- The vertical slide of a pipetting robot; 60 a year.
- Datum: the spindle's axis, on the front faces of two rail carriages. In mm; x right, z up.
- Carriages: M3 holes, 25 × 20, centred at z = 0 and −60.
- Spindle, in front: 40 flange, 6 thick, 12 pilot, M4 screws on a 16 radius (top, right, bottom), 3 mm dowel at the left. Two 2.8 leads come through it and must leave to the left.
- Lead screw, 10 in diameter: x = 46, 10 in front. Its nut floats 2.5 up and down from z = −54.5. Two M5 bolts at x = 31 and 61 carry its springs from above. A 15 mm lift spring, 13.5 long, presses on the nut.
- Rubber stops at x = 15 meet the slide at z = 22 and −82.
- It carries a home flag and an overload switch.
- Load: 135 N upward, where the overload switch stops the drive; it acts 122 in front, at x = 7.
- A cover is 32 in front, and the strip that closes its slot is 30 in front.

Carriages, spindle and nut must keep their places to one another, so I mill the slide from one block of 6061. The spindle's bore and dowel hole are reamed from the face that the flange lies on.

The body is 40 mm wide and 104 mm high, from stop to stop, and 20 mm thick. With the flange and its 2.2 mm screw heads in front, 28.2 mm in all, it stays behind the cover and its strip. Against the nut, 10 mm in front, the push loads each carriage with 135 × 112 / 60 = 252 N, shared by four counterbored M3 screws. The nut also stands 46 − 7 = 39 mm to the right of the push, which adds 135 × 39 / 60 = 88 N sideways on each carriage.

A lug 14 mm thick reaches out over the nut. I estimate less than 10 MPa in it, across the spring's pocket. A pocket 16 mm wide and 11 mm deep in its underside, plus the 2.5 mm gap, makes the lift spring's 13.5 mm. The M5 threads beside it go right through.

Behind the bore, a groove 6.5 mm wide and 7 mm deep lets the leads out to the left. Small threads take flag, switch and cable clips.

The part in FreeCAD (millimetres):

```python
"""Z slide. The spindle's axis is at x = z = 0 and runs along y; the carriages' front faces lie at y = -27."""

import FreeCAD as App
import Part
from FreeCAD import Vector
from math import radians, tan

DOWN = Vector(0, 0, -1)
LEFT = Vector(-1, 0, 0)
FRONT = Vector(0, -1, 0)
SIDES = (-1, 1)
PITCH = {2: 0.4, 2.5: 0.45, 3: 0.5, 4: 0.7, 5: 0.8, 6: 1, 8: 1}  # M8 is a fine thread
CLEAR = {2: 2.4, 2.5: 2.9, 3: 3.4, 4: 4.5, 5: 5.5}
COUNTERBORE = {2.5: (5, 3.5), 3: (6, 3.5), 4: (8, 4.5), 5: (10, 5.5)}
DRILL_POINT = 140
LEAD_IN = 0.5
TIGHT = 0.02
NEST_PIN = (3, 12)
SPINE_FACE = -11
RUNNER_H = 16
RUNNER_HOLES = (25, 20)
RUNNER_Z = (0, -60)
RUNNER_SCREWS = [(a * RUNNER_HOLES[0] / 2, b * RUNNER_HOLES[1] / 2) for a in SIDES for b in SIDES]
SLIDE_W, SLIDE_T, SLIDE_Z, LUG_Z, LUG_END = 40, 20, (-82, 22), (-52, -38), 70
SLIDE_BACK = SPINE_FACE - RUNNER_H
SLIDE_FACE = SLIDE_BACK - SLIDE_T
FRONT_CLIP_Z = -56
CLIP_Y = -31
SIDE_CLIP_Z = -77
SCREW_X = 46
SCREW_Y = SLIDE_BACK - SLIDE_T / 2
SCREW_D = 10
NUT_FLANGE = 7
NUT_BOLT_X = 15
OVERLOAD = 2.5
LIFT_POCKET = (16, 11)
SWITCH_X = 61
SWITCH = (13.4, 6, 16)
SWITCH_BEAM = 2
SWITCH_HOLES = 8
SWITCH_EAR = 2.5
BEAM_Z = LUG_Z[0] - OVERLOAD - NUT_FLANGE / 2
FLAG_Z = (-38, -22)
FLAG_SCREWS = (-13, -4)
SPINDLE_D = 12
SPINDLE_BOLT_R = 16
LEAD_GROOVE = (6.5, 7)


def holes(shape, points, out, d, depth, point=False, sink=None):
    """Holes from a face; point: a blind hole ends in the drill's cone; sink: the diameter of a 90 degree mouth."""
    for p in points:
        p = Vector(*p)
        shape = shape.cut(Part.makeCylinder(d / 2, depth, p, -out))
        if point:
            shape = shape.cut(Part.makeCone(d / 2, 0, d / 2 / tan(radians(DRILL_POINT / 2)), p - out * depth, -out))
        if sink:
            shape = shape.cut(Part.makeCone(sink / 2, d / 2, (sink - d) / 2, p, -out))
    return shape


def tapped(shape, points, out, size, depth, blind=True):
    shape = holes(shape, points, out, size, depth)
    if blind:
        shape = holes(shape, points, out, size - PITCH[size], depth + 3 * PITCH[size], point=True)
    return shape


def counterbored(shape, points, out, size, depth):
    shape = holes(shape, points, out, CLEAR[size], depth)
    return holes(shape, points, out, *COUNTERBORE[size])


SLIDE_SCREWS = [(x, SLIDE_FACE, z + dz) for z in RUNNER_Z for x, dz in RUNNER_SCREWS]
FLAG_HOLES = [(x, SLIDE_FACE, sum(FLAG_Z) / 2) for x in FLAG_SCREWS]
SWITCH_SCREWS = [(SWITCH_X + s * SWITCH_HOLES / 2, SLIDE_FACE, BEAM_Z - SWITCH_BEAM + SWITCH[2] - SWITCH_EAR) for s in SIDES]
SPINDLE_SCREWS, SPINDLE_DOWEL = [(0, SPINDLE_BOLT_R), (SPINDLE_BOLT_R, 0), (0, -SPINDLE_BOLT_R)], (-SPINDLE_BOLT_R, 0)

half, (low, high), (under, over) = SLIDE_W / 2, SLIDE_Z, LUG_Z
corners = [(-half, low), (half, low), (half, under), (LUG_END, under), (LUG_END, over), (half, over), (half, high), (-half, high)]
profile = Part.makePolygon([Vector(x, SLIDE_BACK, z) for x, z in corners + corners[:1]])
slide = Part.Face(profile).extrude(FRONT * SLIDE_T)
inner = [
    e for e in slide.Edges
    if abs(e.CenterOfMass.x - half) < 1e-3 and min(abs(e.CenterOfMass.z - z) for z in LUG_Z) < 1e-3
]
slide = slide.makeFillet(4.2, inner)

slide = holes(slide, [(0, SLIDE_FACE, 0)], FRONT, SPINDLE_D, SLIDE_T, sink=SPINDLE_D + 2 * LEAD_IN)
groove_corner = Vector(-half, SLIDE_BACK - LEAD_GROOVE[1], -LEAD_GROOVE[0] / 2)
slide = slide.cut(Part.makeBox(half, LEAD_GROOVE[1], LEAD_GROOVE[0], groove_corner))  # the way out for the spindle's leads
slide = tapped(slide, [(x, SLIDE_FACE, z) for x, z in SPINDLE_SCREWS], FRONT, 4, 11.5)
slide = holes(slide, [(SPINDLE_DOWEL[0], SLIDE_FACE, SPINDLE_DOWEL[1])], FRONT, NEST_PIN[0] - TIGHT, 8, point=True)
slide = counterbored(slide, SLIDE_SCREWS, FRONT, 3, SLIDE_T)
slide = tapped(slide, FLAG_HOLES, FRONT, 3, 7)
slide = tapped(slide, SWITCH_SCREWS, FRONT, 2, 5)
slide = tapped(slide, [(0, SLIDE_FACE, FRONT_CLIP_Z)], FRONT, 3, 6)
slide = tapped(slide, [(-half, CLIP_Y, SIDE_CLIP_Z)], LEFT, 3, 6)
slide = holes(slide, [(SCREW_X, SCREW_Y, under)], DOWN, SCREW_D + 1, over - under)
slide = holes(slide, [(SCREW_X, SCREW_Y, under)], DOWN, *LIFT_POCKET)
slide = tapped(slide, [(SCREW_X + s * NUT_BOLT_X, SCREW_Y, under) for s in SIDES], DOWN, 5, over - under, blind=False)

result = slide.removeSplitter()
Part.show(result)
```
